This ring turns a spring's push into the grip of a rod lock. All positions are from the floor of a 61.5 mm chamber. Two rows of ten balls, 9 and 10 mm, stand on a 26 mm sleeve at 16 and 26.02 mm, and the ring must press both rows inward, 415 N a ball. A 440 N coil spring, 50.5 mm inside and 59.5 mm outside, ends at 30 mm. When locked, the ring touches a release piston at 45 mm. It must be free to move 2.5 mm forward, onto a bumper 3 mm high. The ball cage, up to 46 mm across, goes in from the rear and must stay in when the ring is handled; a standard snap ring for 47 mm bores is available. 1,500 a year.

The line that touches both rows rises at 5.7°, so the bore is a 1:5 cone, from 41.9 to 46.6 mm over 23.5 mm. A cylindrical 47 mm bore follows, to let the cage in, with a groove for the snap ring.

The chamber's positions fix the length: from 5.5 to 45 mm, so 39.5 mm. A 61 mm flange, 3 mm thick, takes the spring at 30 mm. In front of it the outside is 49.5 mm, which centres the spring. Behind it the outside grows to 52 mm, because the snap ring's groove is 48.2 mm across and would otherwise leave only 0.65 mm of wall; now it has 1.9 mm.

Balls at 415 N dent soft steel, so the ring is 100Cr6, turned from bearing tube and hardened through to 60 HRC. Hardening distorts so thin a ring, and the cone is therefore ground afterwards.

The part in build123d (millimetres):

```python
"""Taper ring. Z = 0 is its front face, 5.5 mm behind the chamber's floor when locked; +Z points to the rear.

CHAMBER_FLOOR, STOP_X, RETAINER_X and RING_X count from a face 10 mm in front of the chamber's floor.
"""

from math import atan, cos, degrees, hypot, radians, tan
from build123d import *

EDGE, LEAD = 0.3, 0.5                   # broken edge, lead-in
RELEASE_TRAVEL = 2.5
CAGE_TRAVEL = 0.5
CHAMBER_FLOOR = 10
STOP_X = 19
DAMPER_T = 3
HOLDER_OD = 26
TAPER = degrees(atan(1 / 10))
SMALL_BALL = 9
RETAINER_X = STOP_X + CAGE_TRAVEL
SMALL_ROW = 6.5
SPRING_L = 30
RING_X = CHAMBER_FLOOR + DAMPER_T + RELEASE_TRAVEL
RING_OD, RING_REAR_D, RING_L, RING_FLANGE_D, RING_FLANGE_T, RING_MOUTH, CONE_L = 49.5, 52, 39.5, 61, 3, 47, 23.5
RING_FLANGE_Z = CHAMBER_FLOOR + SPRING_L - RING_X
CONE_SMALL = (HOLDER_OD + SMALL_BALL * (1 + 1 / cos(radians(TAPER)))
              - 2 * (RETAINER_X + SMALL_ROW - RING_X) * tan(radians(TAPER)))
CONE_LARGE = CONE_SMALL + 2 * CONE_L * tan(radians(TAPER))
SNAP_SLOT = 1.6
STOP_RING_GROOVE = (48.2, 36.4, SNAP_SLOT)      # SB 47; keeps the ball cage in the taper ring


def chamfered(contour):
    """The contour's plain points, with each corner that has a chamfer cut off."""
    points = []
    for k, (d, z, *size) in enumerate(contour):
        for other in (contour[k - 1], contour[(k + 1) % len(contour)]) if size else ():
            share = size[0] / hypot((other[0] - d) / 2, other[1] - z)
            points.append((d + (other[0] - d) * share, z + (other[1] - z) * share))
        if not size:
            points.append((d, z))
    return points


def half_section(contour, plane=Plane.XY):
    """The closed contour as a sketch, ready to revolve about the plane's normal."""
    with BuildSketch(Plane(plane.origin, plane.x_dir, -plane.y_dir)) as sketch:
        with BuildLine():
            Polyline([(d / 2, z) for d, z in chamfered(contour)], close=True)
        make_face()
    return sketch.sketch


def ring_section(inner, outer, z, length):
    return half_section([(inner, z), (outer, z), (outer, z + length), (inner, z + length)])


def cut_groove(groove, surface):
    """A groove from the round face of diameter surface down to its root."""
    root, z, width = groove
    revolve(ring_section(root, surface + (1 if surface > root else -1), z, width), Axis.Z, mode=Mode.SUBTRACT)


RING_FRONT = [(RING_OD - 2 * LEAD, 0), (RING_OD, LEAD), (RING_OD, RING_FLANGE_Z, EDGE), (RING_FLANGE_D, RING_FLANGE_Z, EDGE)]
RING_REAR = [(RING_FLANGE_D, RING_FLANGE_Z + RING_FLANGE_T), (RING_REAR_D, RING_FLANGE_Z + RING_FLANGE_T, LEAD),
             (RING_REAR_D, RING_L - EDGE), (RING_REAR_D - 2 * EDGE, RING_L)]
RING_CONE = [(CONE_SMALL, 0), (CONE_LARGE, CONE_L)]
RING_BORE = [(RING_MOUTH, CONE_L + LEAD), (RING_MOUTH, RING_L - LEAD), (RING_MOUTH + 2 * LEAD, RING_L)]

with BuildPart() as ring:
    revolve(half_section(RING_FRONT + RING_REAR + (RING_CONE + RING_BORE)[::-1]), Axis.Z)
    cut_groove(STOP_RING_GROOVE, RING_MOUTH)

result = ring.part
```
